This flange brings a robot joint's torque from its gear to the next link, and keeps the gear's grease in. The link's end face is z = 0, plus into the joint.

- Link: socket Ø102, 11 deep; M4 countersinks at z = -5.4, every 30° from 15°; a 3 mm pin at z = -5.4, 0°, its tip at radius 46.2.
- Gear ring: Ø85, bore Ø62.8, front at z = 3.5; sixteen screw holes for M4 on Ø77 from 0°, threads behind.
- Fixed plastic ring, to be sealed against: bore Ø107.1, z = 0.2 to 7.5.
- Cable tube: Ø20.03 at this end, starting at z = -9, pressed in here. A split bush clips behind a 1.5 mm lip with a Ø17 hole.

Twist and tilt reach 204 N m each. The link comes off at repairs. Three per arm, 1,500 a year.

Threads that are opened at every repair decide the material: 7075-T6, turned from bar. The spigot is Ø101.9 with an 8 mm wall, tapped for twelve M4 screws. Tilt puts up to 2 × 204 / (12 × 0.051) = 667 N on one of them. Their threads lie 0.1 mm nearer the shoulder than the countersinks, which pulls the link tight. An open slot slides over the pin.

Behind the spigot a 3.5 mm skirt centres the flange on the gear ring. Sixteen M4 screws clamp it through a 6 mm web, with their heads inside the hollow spigot. Each must hold 204 / 0.0385 / 16 = 331 N by friction.

An O-ring groove in the rear face, inside the screws, keeps the grease in. A second groove round the Ø106.8 collar carries a cord that runs in the plastic ring. The middle hub has a Ø20 bore for the tube, with the lip in front.

The model, in CadQuery:

```python
"""Large output flange. The joint's axes cross at z = 0, so the link's end face lies at z = -67.5."""

import cadquery as cq

LEAD = 0.5  # lead-in chamfer
PLAY = 0.05  # off the radius of a link's spigot, which its face sets square, and of a flange that its bore does not centre
DRAW = 0.1  # a spigot's threads lie so much nearer its shoulder than the countersinks, so that the screws draw the faces together
CLEARANCE = {2: 2.4, 2.5: 2.9, 3: 3.4, 4: 4.5, 8: 9}
PIN = 3
PIN_SLOT = 3.05
GAP_GROOVE = (2, 1.15)


class LARGE:
    """J1 to J3: size 25 strain-wave gear, 80 mm motor."""

    face = -67.5  # the next link's end
    # Connections
    spigot_r, spigot, spigot_bore_r = 51, 10.5, 43
    screws, screw, screw_line = 12, 4, -5.4
    # Reducer and output bearing
    spline_r, spline_bolt_r, spline_screws, spline = 42.5, 38.5, 16, (-64, -50)
    collar_r, web, web_r = 53.4, -70, 43
    cord = 1.5
    # Motor and its shaft
    tube_r, tube_bore_r = 10, 8.5


SKIRT = 3.5
TUBE_HUB, TUBE_STOP = 3.5, 1.5  # wall and shoulder of the hub that the cable tube is pressed into


def ring(inner_r, outer_r, z0, z1):
    return cq.Workplane("XY", origin=(0, 0, z0)).circle(outer_r).circle(inner_r).extrude(z1 - z0)


def groove(s):
    """Width and depth of a groove for the joint's O-ring cord."""
    return 1.4 * s.cord, 0.8 * s.cord


def groove_r(s, bolt_r):
    """The middle of a face groove just inside a circle of screws."""
    return bolt_r - CLEARANCE[s.screw] / 2 - 0.5 - groove(s)[0] / 2


def slot_depth(s):
    return s.spigot + s.screw_line + PIN / 2 + 0.3


def clocking_slot(s):
    """Open at the spigot's end, so that the connection comes apart with its pin in place."""
    return (
        cq.Workplane("XY", origin=((s.spigot_r + s.spigot_bore_r) / 2, 0, s.face - s.spigot))
        .box(s.spigot_r - s.spigot_bore_r + 2, PIN_SLOT, slot_depth(s), centered=(True, True, False))
    )


def make_output_flange(s):
    """Its skirt centres it on the circular spline; it carries the next link on its spigot, and the cable tube in its hub."""
    end, back, spigot, hub = s.face - s.spigot, s.spline[0], s.spigot_r - PLAY, s.tube_r + TUBE_HUB
    stop, skirt_end = end + TUBE_STOP, back + SKIRT
    (wide, deep), seal = GAP_GROOVE, back + 1

    flange = (
        cq.Workplane("XZ")
        .polyline([
            (s.tube_bore_r, end + 0.4), (s.tube_bore_r + 0.4, end),
            (hub, end), (hub, s.web), (s.web_r, s.web), (s.web_r, end),
            (spigot - LEAD, end), (spigot, end + LEAD),
            (spigot, s.face), (s.collar_r, s.face),
            (s.collar_r, skirt_end - LEAD), (s.collar_r - LEAD, skirt_end),
            (s.spline_r + 0.3, skirt_end), (s.spline_r, skirt_end - 0.3),
            (s.spline_r, back),
            (s.tube_r + LEAD, back), (s.tube_r, back - LEAD),
            (s.tube_r, stop), (s.tube_bore_r, stop),
        ])
        .close()
        .revolve(360, (0, 0, 0), (0, 1, 0))
    )

    # O-ring grooves in the collar and in the face
    flange = flange.cut(ring(s.collar_r - deep, s.collar_r + 1, seal - wide / 2, seal + wide / 2))
    middle, (face_wide, face_deep) = groove_r(s, s.spline_bolt_r), groove(s)
    flange = flange.cut(ring(middle - face_wide / 2, middle + face_wide / 2, back - face_deep, back))

    flange = flange.cut(clocking_slot(s))

    # Spline screws
    flange = flange.cut(
        cq.Workplane("XY", origin=(0, 0, s.web))
        .polarArray(s.spline_bolt_r, 0, 360, s.spline_screws)
        .circle(CLEARANCE[s.screw] / 2)
        .extrude(back - s.web + 1)
    )

    # Radial screws, tapped through the spigot's wall
    radial_screw = (
        cq.Workplane("YZ", origin=(s.spigot_bore_r - 1, 0, s.face + s.screw_line + DRAW))
        .circle(s.screw / 2)
        .extrude(s.spigot_r - s.spigot_bore_r + 2)
    )
    for k in range(s.screws):
        flange = flange.cut(radial_screw.rotate((0, 0, 0), (0, 0, 1), (k + 0.5) * 360 / s.screws))
    return flange


result = make_output_flange(LARGE)
```
